Copper contact arms lose their grip as they warm, so each pair in this 250 A fuse switch needs a spring that keeps pressing them onto a 6 mm blade with about 150 N a side. Seen along the blade, from the middle of the copper track's underside, the arms' outer faces stand 6 mm each side between 27 and 35 mm up, bow out to 19.5 mm below that, and join under the blade in a strip 18 mm wide. The spring passes beneath that strip in a seat 16.6 mm wide and 1.8 mm deep, partitions stand 27 mm each side, though at the switch's two outer poles the contact shroud's side wall comes within 22.5 mm of the middle on one side, and 180,000 are needed a year.

The spring has to reach round the bowed copper and press only near the blade, which gives an omega: a flat foot under the track, legs 21.2 mm out from the middle, then shoulders that lean in to the arms. It ends 35 mm up.

I wrap it from hard spring steel strip, 1.6 x 16 mm. Each leg is formed 8.5 degrees further in than it sits, and this supplies the force. The foot is stressed most: 150 N x 35.8 mm / (16 x 1.6² / 6) = 790 MPa, which hard strip stands.

Inside radii are 6.4 mm, four thicknesses, so that the hard strip bends without cracking. The coating is zinc flake, as acid plating could make the steel brittle.

The model, in OpenSCAD:

```openscad
// Jaw spring. Presses each jaw on the blade with about 150 N; without a blade it closes the jaws to 4.3.

$fn = 96;

BLADE_T = 6;
TRACK_T = 3;
SPRING_T = 1.6;
SPRING_R = 6.4;
SPRING_W = 16;
SPRING_X = 21.2;
SPRING_KNEE = 14;
SPRING_TOP = 35;
PRESS_X = BLADE_T / 2 + TRACK_T + SPRING_T / 2;

function both_sides(half) =
    concat([for (i = [len(half) - 1 : -1 : 0]) [-half[i].x, half[i].y]], half);

OMEGA = both_sides([
    [SPRING_X, -SPRING_T / 2],
    [SPRING_X, SPRING_KNEE],
    [PRESS_X, SPRING_KNEE + SPRING_X - PRESS_X],
    [PRESS_X, SPRING_TOP]
]);

function unit(v) = v / norm(v);
function left(v) = [-v.y, v.x];

// Points of the bend at corner p, from a to b, at a distance d to the left of the middle line.
function bend(a, p, b, r, d) =
    let (
        u = unit(p - a),
        v = unit(b - p),
        turn = atan2(cross(u, v), u * v),
        s = sign(turn),
        centre = p - u * r * tan(abs(turn) / 2) + s * r * left(u),
        start = atan2(u.y, u.x),
        steps = max(1, round($fn * abs(turn) / 360))
    )
    [for (i = [0 : steps])
        let (angle = start + turn * i / steps)
        centre - (s * r - d) * [-sin(angle), cos(angle)]];

// One side of the strip, at a distance d to the left of the middle line.
function side(corners, r, d) =
    let (n = len(corners))
    concat(
        [corners[0] + d * left(unit(corners[1] - corners[0]))],
        [for (i = [1 : n - 2])
            each bend(corners[i - 1], corners[i], corners[i + 1], r, d)],
        [corners[n - 1] + d * left(unit(corners[n - 1] - corners[n - 2]))]
    );

function reversed(points) = [for (i = [len(points) - 1 : -1 : 0]) points[i]];

// A strip bent along a middle line in X and Z.
module bent(corners, thickness, radius, width) {
    r = radius + thickness / 2;
    rotate([90, 0, 0])
        linear_extrude(height = width, center = true)
            polygon(concat(
                side(corners, r, thickness / 2),
                reversed(side(corners, r, -thickness / 2))
            ));
}

bent(OMEGA, SPRING_T, SPRING_R, SPRING_W);
```
